- Closes the greased gear room at a robot's elbow and carries the forearm's motor.
- Datum: wheel axis, with y left and z up; angles run from y toward z.
- Housing: flat face; five M5 threads, 14 mm deep and open to the gear room, on Ø142 at 25°, 85°, 145°, 205° and 265°; two 5 mm dowels on the same circle at 55° and 235°. Openings: Ø128 at the datum, Ø54 at the motor.
- Motor: 60 mm square, 1.9 kg, pilot Ø50 × 3, four M5 screws on Ø70, reaching 7 mm in. Its axis is at y 68.8, z −48.2; the gears need 84 mm between axes.
- Cable tube on the datum: Ø54, flange Ø80, three M4 screws on Ø71.
- Both must be grease-tight.
- Tooth force: 170 N at peak.
- 300 a year.

What matters is the 84 mm between motor and wheel, because it sets the gears' backlash. So the motor bore, tube bore and both dowel holes are cut in one set-up, and the dowel holes have only 0.02 mm of play.

The cover is 6061 plate, cut out oversize in thickness, then faced to 8 mm. That gives the motor's two inner M5 screws full use of their 7 mm, and 170 N hardly loads it.

The outline is a Ø158 disc drawn out round the motor. About 5 mm of metal remains outside the M5 holes.

Motor and tube each seal on a 2 mm O-ring in a groove 1.5 deep, which squeezes it by a quarter. Both grooves lie inside the screws. The threads go right through, and some open into the gear room, so those screws are sealed with thread locker. The housing's five threads open there too, so the cover's own screws get it as well. Liquid gasket seals the joint to the housing.

The housing's five threads alone would leave about 240 mm of that joint's edge without a screw, from 265° round to 25°, against 83 mm elsewhere, and the motor pries at it there. So the motor's two outer screws, at y 93.6, z −23.4 and −72.9, are M5 × 25: they pass its 7 mm flange and Ø5.5 holes in the cover, and reach 10 mm into the housing. These two would still leave 112 mm bare underneath, so a sixth cover screw stands on Ø142 at 295°, with its head 4.5 mm clear of the motor. No bare stretch is then longer than 83 mm.

The housing's designer is asked for three more M5 threads: two blind ones, 12 mm deep, for the motor's outer screws, and one at 295° like the other five. The cover's six screws go in first, and the motor goes on while the gasket is still wet.

CAD program (FreeCAD, mm):

```python
"""Gear cover. The origin lies 180 below the wheel's axis; x runs from the motor toward the gear room, y left, z up. The cover meets the housing at x = 120."""

import math
import FreeCAD as App
import Part
from FreeCAD import Vector

CLEAR = {3: 3.4, 4: 4.5, 5: 5.5, 6: 6.6, 8: 9, 10: 11, 12: 13.5, 16: 17.5}


def polar(radius, angle, about=(0, 0)):
    return about[0] + radius * math.cos(math.radians(angle)), about[1] + radius * math.sin(math.radians(angle))


def ring(diameter, count, start=0, about=(0, 0)):
    return [polar(diameter / 2, start + 360 * k / count, about) for k in range(count)]


ELBOW_RISE = 180
PILOT_PLAY = 0.04
PIN_PLAY = 0.02

SERVO_60_PILOT_D = 50
SERVO_60_PCD = 70
O_CORD = 2

J4_AXIS = (0, ELBOW_RISE)
BARREL_X = (120, 148, 190)
J4_MODULE = 1.5
J4_PINION_TEETH = 30
J4_WHEEL_TEETH = 82
J4_MOTOR_ANGLE, J4_LOBE = -35, 82
J4_MOTOR_AT = polar(J4_MODULE * (J4_PINION_TEETH + J4_WHEEL_TEETH) / 2, J4_MOTOR_ANGLE, J4_AXIS)
GEAR_COVER_T, GEAR_COVER_D = 8, 158
J4_TUBE_D = 54
GEAR_COVER_X = BARREL_X[0] - GEAR_COVER_T


def passing(points, d, lead=0):
    """Cutters for like holes through the cover; lead is the chamfer at the mouth."""
    cutters = []
    for y, z in points:
        cutters.append(Part.makeCylinder(d / 2, GEAR_COVER_T + 2, Vector(GEAR_COVER_X - 1, y, z), Vector(1, 0, 0)))
        if lead:
            cutters.append(Part.makeCone(d / 2 + lead, d / 2, lead, Vector(GEAR_COVER_X, y, z), Vector(1, 0, 0)))
    return cutters


def groove(at, bore, width=2.5, depth=1.5):
    """A groove in a face for an O-ring of that bore."""
    mouth = Vector(GEAR_COVER_X, *at)
    outer = Part.makeCylinder((bore + O_CORD + width) / 2, depth, mouth, Vector(1, 0, 0))
    inner = Part.makeCylinder((bore + O_CORD - width) / 2, depth, mouth, Vector(1, 0, 0))
    return outer.cut(inner)


def banded(circles, x):
    """The outline of a band round circles of (centre, radius), taken counterclockwise."""
    normals = [
        math.degrees(math.atan2(b[1] - a[1], b[0] - a[0]) - math.acos((r - s) / math.dist(a, b)))
        for (a, r), (b, s) in zip(circles, circles[1:] + circles[:1])
    ]
    edges = []
    for k, (centre, radius) in enumerate(circles):
        start, sweep = normals[k - 1], (normals[k] - normals[k - 1]) % 360
        first = Vector(x, *polar(radius, start, centre))
        middle = Vector(x, *polar(radius, start + sweep / 2, centre))
        last = Vector(x, *polar(radius, normals[k], centre))
        following, its_radius = circles[(k + 1) % len(circles)]
        edges.append(Part.Arc(first, middle, last).toShape())
        edges.append(Part.LineSegment(last, Vector(x, *polar(its_radius, normals[k], following))).toShape())
    return Part.Face(Part.Wire(edges))


def gear_cover_outline():
    reach = J4_LOBE / 2 - 20
    lobes = [((J4_MOTOR_AT[0] + a * reach, J4_MOTOR_AT[1] + b * reach), 18) for a, b in ((-1, -1), (1, -1), (1, 1))]
    return banded([(J4_AXIS, GEAR_COVER_D / 2), *lobes], GEAR_COVER_X)


motor_ring = ring(SERVO_60_PCD, 4, 45, J4_MOTOR_AT)

J4_MOTOR_BORE = passing([J4_MOTOR_AT], SERVO_60_PILOT_D, 0.5)
J4_MOTOR_THREADS = passing(motor_ring[1:3], 5)
J4_MOTOR_HOLES = passing(motor_ring[::3], CLEAR[5])  # the motor's two outer screws run on into the housing
J4_TUBE_HOLE = passing([J4_AXIS], J4_TUBE_D + PILOT_PLAY, 0.5)
J4_TUBE_THREADS = passing(ring(71, 3, 90, J4_AXIS), 4)
J4_MOTOR_GROOVE, J4_TUBE_GROOVE = groove(J4_MOTOR_AT, 54), groove(J4_AXIS, 59)
GEAR_COVER_HOLES = passing([polar(71, a, J4_AXIS) for a in (25, 85, 145, 205, 265, 295)], CLEAR[5])
GEAR_COVER_PIN_HOLES = passing([polar(71, a, J4_AXIS) for a in (55, 235)], 5 + PIN_PLAY)

cover = gear_cover_outline().extrude(Vector(GEAR_COVER_T, 0, 0))
for cutter in [
    *J4_MOTOR_BORE,
    *J4_MOTOR_THREADS,
    *J4_MOTOR_HOLES,
    *J4_TUBE_HOLE,
    *J4_TUBE_THREADS,
    *GEAR_COVER_HOLES,
    *GEAR_COVER_PIN_HOLES,
    J4_MOTOR_GROOVE,
    J4_TUBE_GROOVE,
]:
    cover = cover.cut(cutter)

result = cover
Part.show(result)
```
